The hollow shoulders of a serving robot are also its air outlets. A cover closes each one, carries a fan and keeps out fingers and splashed drinks.

Measured from the middle of the shoulder's open end, y up:
- Shoulder: 174 mm square, corner radius 16. M4 threads at (±40, ±78.5) and (±78.5, ±40). Pegs of 5 mm, 4 mm high, at (0, ±78.5).
- The shoulder is printed, and its distances may be out by half a millimetre.
- Fan: standard 80 mm, 25 mm thick, fixed inside by M4 screws on a 71.5 mm square.
- A hand may push anywhere with 80 N; beyond that the robot would tip.
- Room: 40 mm outward, screw heads included.
- In a level look from outside, hardly anything of the fan may show.
- Two per robot, 24 a year.

Nine sloping slats do the guarding. They are 4 mm thick with 4.2 mm gaps, and about 6 mm above the first and below the last, too narrow for a finger. Each leans 25 degrees and drops 6.5 mm on its way out, more than the gap between them, so a level look meets plastic there and drips run outward. Only under the lowest slat does a strip less than 4 mm high stay open to view.

The slats are 17 mm deep and built in at both ends, which stiffens them against a hand's push.

At the back a 77 mm round throat meets the fan, which is screwed to four inserts. The cover is 21 mm thick. Its rim carries the eight screws, and a raised frame surrounds the slats.

One peg has a hole and the other a slot, and the screw holes are 4.8 mm, which takes up the shoulder's error. It is printed outer face up; at 25 degrees from upright the slats need no support.

CAD program (CadQuery, mm):

```python
"""Shoulder cover."""

import math
import cadquery as cq

M4_COARSE = 4.8
M4_INSERT = 5.6
PEG_HOLE = 5.3
PEG_HEIGHT = 4
PEG_SLOT = 7                                 # of two pegs, the second enters a slot
SHOULDER = 174
SHOULDER_CORNER = 16
SHOULDER_SCREW = (40, 78.5)
COVER, COVER_FIELD, COVER_RECESS = 21, 140, 4
GRILLE, GRILLE_OPEN, SLATS, SLAT_THICK, SLAT_EDGE, SLAT_ANGLE = 100, 82, 9, 4, 1.5, 25
FAN_HOLES = 71.5
FAN_THROAT = 77


def four(x, y):
    return [(x, y), (-x, y), (-x, -y), (x, -y)]


def eight(near, far):
    return four(near, far) + four(far, near)


SHOULDER_PEGS = [(0, SHOULDER_SCREW[1]), (0, -SHOULDER_SCREW[1])]
MIDDLE = [(0, 0)]


def block(wide, high, corner, z0, z1):
    """A rectangle with round corners, extruded from z0 to z1."""
    return cq.Workplane("XY", origin=(0, 0, z0)).rect(wide, high).extrude(z1 - z0).edges("|Z").fillet(corner)


def bosses(diameter, z0, z1, at=MIDDLE):
    return cq.Workplane("XY", origin=(0, 0, z0)).pushPoints(at).circle(diameter / 2).extrude(z1 - z0)


def peg_ways(z0, z1, at):
    """A hole for the first of two pegs, and for the second a slot that points at the first."""
    first, second = at
    angle = math.degrees(math.atan2(second[1] - first[1], second[0] - first[0]))
    slot = (
        cq.Workplane("XY", origin=(0, 0, z0))
        .pushPoints([second])
        .slot2D(PEG_SLOT, PEG_HOLE, angle)
        .extrude(z1 - z0)
    )
    return bosses(PEG_HOLE, z0, z1, [first]).union(slot)


field, fan_seat = COVER - COVER_RECESS, 9
pitch, half, lean = GRILLE_OPEN / (SLATS + 1), SLAT_THICK / 2, (field - 2 * SLAT_EDGE) * math.tan(math.radians(SLAT_ANGLE))
side = [(lean, 0), (lean, SLAT_EDGE), (0, field - SLAT_EDGE), (0, field)]

grille = block(GRILLE, GRILLE, 11, field, COVER).faces(">Z").edges().fillet(2.5)
slat = (
    cq.Workplane("YZ")
    .polyline([(y + half, z) for y, z in side] + [(y - half, z) for y, z in reversed(side)])
    .close()
    .extrude(GRILLE_OPEN / 2 + 1, both=True)
    .edges("|X").edges(">Z").fillet(1)
)

cover = (
    block(SHOULDER, SHOULDER, SHOULDER_CORNER, 0, COVER)
    .faces(">Z").edges().fillet(3)
    .faces("<Z").edges().chamfer(1)
    .cut(block(COVER_FIELD, COVER_FIELD, 5, field, COVER))
)
rim = COVER_FIELD / 2 + 1
cover = (
    cover.edges(cq.selectors.BoxSelector((-rim, -rim, COVER - 0.01), (rim, rim, COVER + 0.01)))
    .fillet(1.5)
    .union(grille)
    .cut(block(GRILLE_OPEN, GRILLE_OPEN, 4, fan_seat, COVER))
    .cut(bosses(FAN_THROAT, 0, fan_seat))
)
for i in range(SLATS):
    cover = cover.union(slat.translate((0, (i - (SLATS - 1) / 2) * pitch, 0)))
cover = (
    cover.cut(bosses(M4_COARSE, 0, COVER, eight(*SHOULDER_SCREW)))
    .cut(peg_ways(0, PEG_HEIGHT + 1, SHOULDER_PEGS))
    .cut(bosses(M4_INSERT, 0, fan_seat - 2, four(FAN_HOLES / 2, FAN_HOLES / 2)))
)

result = cover
```
